- Closes a measuring port on a robot joint. A fitter takes it off by hand, or with a screwdriver if it sticks, and screws a gauge in.
- The port is a steel sleeve, 10 mm across, with an M6 thread 6.5 mm deep from its end face.
- Right below the thread lies the head of a spring-loaded feeler. The closed cap must not touch it.
- No load beyond hand tightening.
- Dust, splashes and oily gloves; it must not rust fast in the thread.
- Five per robot, 2,000 a year.

A small threaded round part in thousands is turned from bar. Stainless 303 cuts well and keeps the thread free of rust.

The shank is 6 mm long. The sleeve's thread is 6.5 mm deep, so 0.5 mm stays free above the feeler's head. Next to the head, 1.5 mm of the shank is turned down to 4.5 mm. The thread runs out there, and the cap's face can seat flat on the sleeve.

The head is 20 mm across and 12 mm high, so that fingers in gloves can turn it. It also covers the whole 10 mm end of the sleeve. A slot 2 mm wide and 2 mm deep runs across the top for a screwdriver. The edges are broken by 0.6 mm.

CAD program (CadQuery, mm):

```python
"""Gauge cap."""

import cadquery as cq

GAUGE_THREAD = 6
EDGE = 0.6

head = cq.Workplane("XY").circle(20 / 2).extrude(12).edges("%CIRCLE").chamfer(EDGE)
neck = cq.Workplane("XY").workplane(offset=-1.5).circle(4.5 / 2).extrude(1.5)
thread = (
    cq.Workplane("XY")
    .workplane(offset=-6)
    .circle(GAUGE_THREAD / 2)
    .extrude(4.5)
    .faces("<Z")
    .edges()
    .chamfer(EDGE)
)
slot = cq.Workplane("XY").workplane(offset=10).rect(2, 26).extrude(2)

result = head.union(neck).union(thread).cut(slot)
```
